Wanted, 300 times a year: the support for a belt drive on a robot's carriage, removable as one unit, with its screws reached from above. From the carriage plate's top below the pulley's axis, with y = 0 in the belt's middle plane, a reducer with a 60 mm square flange, 50 mm pilot and four M5 threads on a 70 mm circle sits at z = 61, its flange face at y = 33; two 31 mm wide idlers turn on M8 screws about x = ±65.6, z = 11. The plate offers M8 threads at x = ±42 and 8 mm dowels at x = ±26, all at y = 44, and a sheet hood is screwed to the top by two M4 screws at x = ±10, y = 25.5. Each belt run pulls with 600 N at rest; the drive force reaches 1.1 kN.

Pulley and idlers belong on one piece: the belt pulls the pulley down and pushes the idlers up by the same amount, so these forces close inside the bracket and its foot only passes on the drive force.

It is an upright 15 mm plate, 204 mm long and 100 mm high, milled from 6061. The reducer sits on its rear face in a 50 mm reamed bore, held by M5 screws from the front with heads sunk 7 mm. The idlers' M8 threads run through the full 15 mm.

The foot, 104 x 22 x 12 mm, lies behind the plate. Its M8 screws stand outside the 60 mm reducer, so a key reaches them from above with the drive in place. Two slip holes over the dowels bring the pulley back into line. The upper corners slope in to 76 mm at the top. The part is anodised, with its fits masked.

The model, in build123d:

```python
"""Drive bracket, from the carriage plate's top below the pulley's axis. Here y = 0 is the upright plate's front face, which is y = 18 from the belt's middle plane.
Its foot is screwed down from above, so that the whole drive comes out as one unit."""

import math
from collections import namedtuple
from itertools import groupby
from build123d import *

PITCH = {3: 0.5, 4: 0.7, 5: 0.8, 6: 1, 8: 1.25, 10: 1.5, 12: 1.75}
CLEAR = {3: 3.4, 4: 4.5, 5: 5.5, 6: 6.6, 8: 9, 10: 11, 12: 13.5}
COUNTERBORE = {4: 8, 5: 10, 6: 11, 8: 15}
PRESS = 0.02
SLIP, LEAD_IN = 0.02, 0.4                              # the play of a dowel in the piece that it locates; the chamfer of every fitting hole
FRAME_DOWEL = (8, 16)
Guide = namedtuple("Guide", "rail width height length steel across along nipple")
BLOCK_20 = Guide(20, 44, 30, 77.5, 50.5, 32, 36, 12)                                                     # HGH20CA
FOOT_T = 24
COLUMN_H = 309
HEAD_T = 14
BEAM_H = 120
SOLE_DEPTH = 1
SEAT_DEPTH = 4
BEAM_Z = FOOT_T + COLUMN_H + HEAD_T - SOLE_DEPTH
TRAVERSE_RAIL_Z = BEAM_Z + BEAM_H - SEAT_DEPTH
BELT_PITCH = 5
BELT_LAND = 1.5
BELT_Z = 490
CARRIAGE_X, CARRIAGE_Z = 62, TRAVERSE_RAIL_Z + BLOCK_20.height
CARRIAGE_T = 19
CARRIAGE_TOP = CARRIAGE_Z + CARRIAGE_T
PULLEY_X = 112
PULLEY_Z = 572
PULLEY_TEETH = 40
HTD_UNDER = 1.14
PULLEY_D = round(PULLEY_TEETH * BELT_PITCH / math.pi - HTD_UNDER, 1)
PILOT_D = 50
SERVO_PCD = 70
IDLER_D = 64
WRAP_SLACK = 0.8
IDLER_X, IDLER_Z = (PULLEY_D + IDLER_D) / 2 + WRAP_SLACK + BELT_LAND, BELT_Z + IDLER_D / 2
BRACKET_Y, BRACKET_T, BRACKET_L, BRACKET_H, BRACKET_FOOT = 18, 15, 204, 100, (104, 22, 12)
BRACKET_EAVE = 46
BRACKET_RIDGE = 38
HOOD_T = 1.5
Y = Vector(0, 1, 0)
Z = Vector(0, 0, 1)
LOW, UPRIGHT = (Align.MIN,) * 3, (Align.CENTER, Align.CENTER, Align.MIN)
Bore = namedtuple("Bore", "at way d depth kind through pitch screw sunk nut lead_ins pin", defaults=(True, 0, None, 0, 0, 0, None))


def bolts(m, length, way, thickness, points, sunk=0, head="Screw"):
    """Clearance holes, with the screw that each takes."""
    return [Bore(Vector(p), way, CLEAR[m], thickness, "clear", screw=(head, m, length), sunk=sunk) for p in points]


def tapped(m, depth, way, points, through=False, pitch=None):
    return [Bore(Vector(p), way, m, depth, "tap", through, pitch or PITCH[m]) for p in points]


def reamed(d, depth, way, points, through=True, lead_ins=1):
    """Fitting holes, with a lead-in at the mouth or at both ends."""
    return [Bore(Vector(p), way, d, depth, "ream", through, lead_ins=lead_ins) for p in points]


def dowels(pin, way, points, wall=0):
    """Press holes, with the dowel that each takes: driven flush through a wall, or home in a blind hole, out of which its other half stands."""
    return [b._replace(pin=pin) for b in reamed(pin[0] - PRESS, wall or pin[1] / 2, way, points, bool(wall))]


def moved(place, point):
    return (place * Pos(point)).position


def turned(place, way):
    return moved(place, way) - place.position


def under(holes, place, own, wall=0, gap=0):
    """Tapped holes in the piece at `own` for the screws of the piece at `place`: through a wall, or blind."""
    shift, out = own.inverse() * place, []
    for b in holes:
        _, m, length = b.screw
        depth = wall or math.ceil(length - b.depth + b.sunk - gap + 1.5 * PITCH[m])
        out += tapped(m, depth, turned(shift, b.way), [moved(shift, b.at + b.way * (b.depth + gap))], bool(wall))
    return out


def onto(holes, place, own, wall=0):
    """Slip holes in the piece at `own` for the dowels of the piece at `place`: through a wall, or blind."""
    shift, out = own.inverse() * place, []
    for b in holes:
        (d, length), (at, way) = b.pin, (b.at + b.way * b.depth, b.way) if b.through else (b.at, -b.way)
        out += reamed(d + SLIP, wall or length - b.depth + 1, turned(shift, way), [moved(shift, at)], bool(wall))
    return out


def core_d(b):
    """The drill that comes before tap or reamer."""
    return round((b.d - {"tap": b.pitch, "ream": 0.2 if b.d < 10 else 0.3}.get(b.kind, 0)) * 20) / 20


def core_depth(b):
    """How deep the core of a blind thread or fitting hole is drilled."""
    return b.depth + (math.ceil(2 * b.pitch) or 1)


def mouths(b):
    """The ends of a hole that have a lead-in, each looking into it."""
    return [b, b._replace(at=b.at + b.way * b.depth, way=-b.way)][:b.lead_ins]


def pairs(a, b):
    return [(i * a / 2, j * b / 2) for i in (-1, 1) for j in (-1, 1)]


CARRIAGE_AT, BRACKET_AT = Pos(CARRIAGE_X, 0, CARRIAGE_Z), Pos(PULLEY_X, BRACKET_Y, CARRIAGE_TOP)
SERVO_SQUARE = pairs(SERVO_PCD / math.sqrt(2), SERVO_PCD / math.sqrt(2))
REDUCER_BOLTS = bolts(5, 16, Y, BRACKET_T, [(x, 0, PULLEY_Z - CARRIAGE_TOP + z) for x, z in SERVO_SQUARE], 7)
BRACKET_BOLTS = bolts(8, 25, -Z, BRACKET_FOOT[2], [(x, BRACKET_T + BRACKET_FOOT[1] / 2, BRACKET_FOOT[2]) for x in (-42, 42)])
BRACKET_DOWELS = dowels(FRAME_DOWEL, -Z, [(PULLEY_X - CARRIAGE_X + x, BRACKET_Y + BRACKET_T + BRACKET_FOOT[1] / 2, CARRIAGE_T) for x in (-26, 26)])
HOOD_HOLES = bolts(4, 8, -Z, HOOD_T, [(x, BRACKET_T / 2, BRACKET_H + HOOD_T) for x in (-10, 10)], head="Button screw")
BRACKET_HOLES = (REDUCER_BOLTS + BRACKET_BOLTS + onto(BRACKET_DOWELS, CARRIAGE_AT, BRACKET_AT, BRACKET_FOOT[2]) + under(HOOD_HOLES, BRACKET_AT, BRACKET_AT)
                 + reamed(PILOT_D, BRACKET_T, -Y, [(0, BRACKET_T, PULLEY_Z - CARRIAGE_TOP)])
                 + tapped(8, BRACKET_T, Y, [(side * IDLER_X, 0, IDLER_Z - CARRIAGE_TOP) for side in (-1, 1)], True))


def drill(holes):
    """Cuts a list of holes in the part that is being built. Threads are plain, at their major diameter."""
    for _, like in groupby(holes, key=lambda b: b[2:]):
        like = list(like)
        b = like[0]
        with Locations(*[Plane(h.at, z_dir=h.way) for h in like]):
            Cylinder(b.d / 2, b.depth, align=UPRIGHT, mode=Mode.SUBTRACT)
            if b.sunk:
                Cylinder(COUNTERBORE[b.screw[1]] / 2, b.sunk, align=UPRIGHT, mode=Mode.SUBTRACT)
            if b.kind in ("tap", "ream") and not b.through:
                Cylinder(core_d(b) / 2, core_depth(b), align=UPRIGHT, mode=Mode.SUBTRACT)
        if b.lead_ins:
            with Locations(*[Plane(end.at, z_dir=end.way) for h in like for end in mouths(h)]):
                Cone(b.d / 2 + LEAD_IN, b.d / 2 - LEAD_IN, 2 * LEAD_IN, align=UPRIGHT, mode=Mode.SUBTRACT)


def slab(x0, x1, y0, y1, z0, z1, mode=Mode.ADD):
    with Locations((x0, y0, z0)):
        Box(x1 - x0, y1 - y0, z1 - z0, align=LOW, mode=mode)


def outline(corners, radius=0):
    """A face through corners (a, b), rounded by radius or by a corner's own third number."""
    with BuildSketch() as face:
        Polygon(*[c[:2] for c in corners], align=None)
        for a, b, *own in corners:
            if r := (own[0] if own else radius):
                fillet(face.vertices().sort_by_distance((a, b, 0))[0], r)
    return face.sketch


def along_y(face, y0, y1, mode=Mode.ADD):
    """Extrudes a face drawn in (x, z)."""
    extrude(Plane.XZ.offset(-y0) * face, y1 - y0, dir=Y, mode=mode)


def both_sides(half):
    """A symmetric outline from its right half."""
    return half + [(-a, *rest) for a, *rest in half[::-1]]


length, depth, high = BRACKET_FOOT
with BuildPart() as bracket:
    slab(-length / 2, length / 2, BRACKET_T, BRACKET_T + depth, 0, high)
    along_y(outline(both_sides([(BRACKET_L / 2, 0), (BRACKET_L / 2, BRACKET_EAVE, 8), (BRACKET_RIDGE, BRACKET_H, 8)])), 0, BRACKET_T)
    drill(BRACKET_HOLES)

result = bracket.part
```
